Fingers must be kept out of a groove in the lifting column of a furnace lid. The column is 89.75 mm across, greased, and slides up and down through a fixed ring. A groove runs part of the way round it. With the lid at its lowest, the groove's lower edge is 325 mm below the ring; as the lid rises, the edge travels up to the ring and would shear a finger there.

Angles are from the furnace's direction, anticlockwise from above. The groove spans -58 to 68 degrees, and small corner reliefs reach some 5 degrees further at both ends. Two straight legs, 20 mm wide and 10 deep, join it: one runs up at 55 degrees, the other at -45 down to the column's open foot. Once the lid is up, it swings aside and turns the column by up to 100 degrees anticlockwise; the groove's lower edge is then 2 to 14 mm below the ring. At 90 degrees, two switch plungers 8 mm across touch the column, 74 and 116 mm below the ring.

The guard stays still with the ring, whose flat underside reaches from 45 to 64 mm radius. It carries no load but a stray knock. One per furnace, 30 a year.

The danger lies anywhere between the ring and the lowest place of the groove, so the guard must cover that whole height while the column slides behind it.

It is a curved shield of 2 mm stainless sheet, cut and rolled, that hangs from the ring's underside. 304 can stay unpainted, so no paint gets scraped off next to the greased column.

The inside radius is 47 mm. That leaves 2.1 mm to the column: enough for it to slide and turn freely, and far too little for a finger. The leg down to the foot leaves 12 mm, but it is open below, so it has no edge that could shear a finger as the column rises.

At 340 mm high the guard ends 15 mm below the lowest position of the groove's lower edge. At this height it spans 136 degrees, from -63 to 73, which takes in the groove and, within a fraction of a degree, its reliefs, as long as the lid isn't swung. A full tube would run into the switch plungers; this edge passes them with nearly 10 mm to spare.

That shield alone would miss the groove when the lid is swung aside. The groove then reaches 168 degrees and its relief 173, which is 100 degrees past the shield's edge, and a fingertip could be caught there under the ring. So a strip 30 mm high runs on along the guard's top, from 73 to 175 degrees. It ends 16 mm below the lowest place that the groove's lower edge has while the lid is swung, and passes nearly 40 mm over the upper plunger.

The part in OpenSCAD (millimetres):

```openscad
// Groove guard. Its lower edge lies on z = 0 and its top meets the ring; +x stands at 5 degrees from the furnace's direction.

$fn = 180;

GUARD_ARC = 136;
GUARD_R = 47;
GUARD_T = 2;
GUARD_H = 340;
STRIP_ARC = 102;  // runs on along the top, over the groove of a lid that is swung aside
STRIP_H = 30;

// Revolves (r, z) corners about z; the turn lies evenly about +x.
module turn(profile, arc) {
    rotate([0, 0, -arc / 2])
        rotate_extrude(angle = arc)
            polygon(profile);
}

function oblong(r0, r1, h) = [[r0, 0], [r1, 0], [r1, h], [r0, h]];

difference() {
    rotate([0, 0, STRIP_ARC / 2])
        turn(oblong(GUARD_R, GUARD_R + GUARD_T, GUARD_H), GUARD_ARC + STRIP_ARC);
    // Under the strip, the switch plungers reach the column
    rotate([0, 0, (GUARD_ARC + STRIP_ARC) / 2 + 1])
        translate([0, 0, -1])
            turn(oblong(GUARD_R - 1, GUARD_R + GUARD_T + 1, GUARD_H - STRIP_H + 1), STRIP_ARC + 2);
}
```
